This is the lowest plate of a small four-rotor aircraft. Four arms lie on it along the diagonals, with a second plate above them. Datum: aircraft centre, +y to the nose.

- M3 screws pass up through it at (±15.25, ±15.25), (±23, ±25) and (±12.5, ±47.5) for arms and boards; (±15.25, -61.75) and (±15.25, -92.25) for a shelf; (±12, -107.5) for tail posts; (±14.25, 93) for the camera cage. Heads are 5.7 mm across.
- Each arm root is 16 mm wide or more and needs backing to at least 37 mm from the centre.
- One arm at a time may bring 40 N upward, 210 mm from the centre, shared with the upper plate. A 2.5 kg load acts under the middle.
- Two battery leads lie on its rear half; a chafed one must not short to it.
- Outdoor use, low price, low mass. 1,200 a year.

The plate must back four arm roots, carry a long row of screws and stay insulating at a low price. Phenolic laminate does that, and a router cuts it from flat sheet without tooling. It is weaker than carbon, so the 40 N case needs a load test.

I make it 3 mm thick and 219.5 mm long. At the middle the outline spreads along each diagonal to 39 mm, which leaves about 3.5 mm of laminate beyond the arm screw's hole at (23, 25). Fore and aft it narrows to a spine 35 to 40 mm wide, just enough to keep every screw head on the plate.

All twenty holes are 3.2 mm, so one drill serves. Five windows, three in the nose and two in the tail, take out laminate between the screw rows. Their corners have 1.6 mm radii, which a 3 mm cutter can follow.

CAD program (build123d, mm):

```python
"""Bottom plate."""

import math
from functools import cache
from build123d import *

PLATE_T = 3
M3_HOLE = 3.2
STACK = 30.5  # standard board pattern, M3
STANDOFF_AT = (12.5, 47.5)
ARM_SCREW_AT = (23, 25)
POST_AT = (12, -107.5)
CHEEK_X = 14.25
CHEEK_FOOT_Y = 93
SHELF_Y = -77
WAIST = 23
CLAMP_END = 40  # along the arm
ARM_HALF = 8
HALF_ROOT = math.sqrt(0.5)


def outline(corners):
    """A flat face through corners (x, y, radius)."""
    with BuildSketch(mode=Mode.PRIVATE) as face:
        points = [c[:2] for c in corners]
        area = sum(a[0] * b[1] - a[1] * b[0] for a, b in zip(points, points[1:] + points[:1]))
        Polygon(*(points if area > 0 else points[::-1]), align=None)
        for x, y, radius in corners:
            if radius:
                fillet(face.vertices().sort_by_distance((x, y, 0))[0], radius)
    return face.sketch


def both_sides(corners):
    return corners + [(-x, y, r) for x, y, r in corners[::-1]]


def both_ends(corners):
    return [(x, -y, r) for x, y, r in corners[::-1]] + corners


def four(x, y):
    return [(x, -y), (x, y), (-x, y), (-x, -y)]


def on_arm(x, y):
    """A place in a quarter of the plan, as (along, across) the arm. The same sum leads back."""
    return (x + y) * HALF_ROOT, (x - y) * HALF_ROOT


STACK_HOLES = four(STACK / 2, STACK / 2)
NUT_HOLES = STACK_HOLES + four(*ARM_SCREW_AT)
SHELF_HOLES = [(x, y + SHELF_Y) for x, y in STACK_HOLES]
POST_HOLES = [(side * POST_AT[0], POST_AT[1]) for side in (1, -1)]
BOTTOM_HOLES = NUT_HOLES + four(*STANDOFF_AT) + SHELF_HOLES + POST_HOLES + [(side * CHEEK_X, CHEEK_FOOT_Y) for side in (1, -1)]
WAIST_END = WAIST - ARM_HALF / HALF_ROOT  # where the arm's flank leaves the waist


def bottom_outline():
    shoulder = [(WAIST, WAIST_END, 4), (*on_arm(CLAMP_END - 1, ARM_HALF), 2), (20, on_arm(CLAMP_END - 1, ARM_HALF)[1] + 13.2, 5)]
    nose = [(20, 62, 4), (17.5, 66, 4), (17.5, 82, 4), (18.5, 85, 4), (18.5, 101.5, 3.5), (11, 101.5, 3), (7, 99, 5)]
    tail = [(12, -118, 3), (17.5, -114, 3), (17.5, -99, 3), (20, -96, 3), (20, -88, 3), (18, -85, 3), (18, -69, 3), (20, -66, 3)]
    return outline(both_sides(tail + both_ends(shoulder) + nose))


def bottom_windows():
    nose = [[(3, 62, 1.6), (11.5, 62, 1.6), (11.5, 78, 1.6)], [(0, 66, 1.6), (9, 84, 1.6), (0, 95, 1.6), (-9, 84, 1.6)]]
    tail = [[(3, -96, 1.6), (9, -90, 1.6), (9, -64, 1.6), (3, -58, 1.6)]]
    return [outline(c) for c in nose + tail] + [outline([(-x, y, r) for x, y, r in c]) for c in nose[:1] + tail]


@cache
def make_bottom_plate():
    with BuildPart() as plate:
        extrude(bottom_outline(), amount=PLATE_T)
        for window in bottom_windows():
            extrude(window, amount=PLATE_T, mode=Mode.SUBTRACT)
        with Locations(*BOTTOM_HOLES):
            Hole(M3_HOLE / 2)
    return plate.part


result = make_bottom_plate()
```
